When a robot turns with its trolley, a 24 mm guide pin presses sideways with 570 N on one side of a V-shaped funnel made of 2 mm sheet. Design what backs the sheet just under the housing's lid. Depths count from the housing's front: the funnel is 88 mm wide there and ends in a tip at 140 mm, the pin touches at 103 mm, and a 16 mm square post on the centre line has its front face at 181 mm. The lid needs two M6 fixings at 119 mm depth, 28 mm either side of the centre. The push can come from either side. Production is 150 a year, for indoor use.

A push on one side of a V wants to spread it, so I tie both sides together behind the tip with one flat U-shaped plate. It lies level under the lid, where its full width resists the push.

It is laser-cut from 5 mm mild steel and welded to both funnel walls and to the post. The outline tapers from about 150 mm at the front to 70 mm at the post, because the arms need width beside the wide mouth.

Square to the sloping wall, 570 N becomes about 600 N. It acts some 46 mm ahead of the arm's root, where the arm is 37 mm wide: 27,500 / 1,140 = 24 MPa. A 10 mm hole at the notch's end takes away the sharp corner there. The strip left between this hole and the post is the weakest place: it is 27 mm wide, and its middle lies some 65 mm behind the push. If it takes the whole moment, it sees 39,000 / 608 = 64 MPa, about a quarter of the steel's yield of 235 MPa. The two M6 threads for the lid are tapped straight into the plate.

CAD program (CadQuery, mm):

```python
"""Funnel yoke. Backs the thin walls where the trolley's guide pin bears on them.

The housing's front is at y = -394, and depth runs toward +y; the plate's underside is at z = 0, and the lid lies on its top.
"""

from math import sqrt
import cadquery as cq

SIDES = (-1, 1)
PLATE = 5
MODULE_Y = 394
MODULE_T = 2
FUNNEL_W, FUNNEL_DEPTH = 88, 140
YOKE_FRONT = 150
YOKE_REAR = 70
YOKE_SCREWS = [(side * 28, -275) for side in SIDES]
POSTS = [(a * 205, y) for a in SIDES for y in (-340, 0, 340)] + [(0, -205), (0, 340)]

APEX_Y = FUNNEL_DEPTH - MODULE_Y
RELIEF = (0, APEX_Y + 9)  # a hole that rounds off the funnel's notch in the plates behind the wall

POST = 16

rear = POSTS[-2][1] - POST / 2
inset = MODULE_T + 0.2
slope = FUNNEL_W / 2 / FUNNEL_DEPTH
y, apex = MODULE_Y - inset, APEX_Y + inset * sqrt(1 + slope**2) / slope
mouth = (apex + y) * slope
front = YOKE_FRONT / 2 - inset * (YOKE_FRONT - YOKE_REAR) / 2 / (rear + MODULE_Y)

result = (
    cq.Workplane("XY")
    .polyline([(0, apex), (mouth, -y), (front, -y), (YOKE_REAR / 2, rear), (-YOKE_REAR / 2, rear), (-front, -y), (-mouth, -y)])
    .close()
    .extrude(PLATE)
    .edges("|Z")
    .edges(cq.selectors.BoxSelector((-mouth - 1, -y - 1, -1), (mouth + 1, -y + 1, PLATE + 1)))
    .fillet(2 * MODULE_T)
    .cut(cq.Workplane("XY").center(*RELIEF).circle(10 / 2).extrude(PLATE))
    .cut(cq.Workplane("XY").pushPoints(YOKE_SCREWS).circle(6 / 2).extrude(PLATE))
)
```
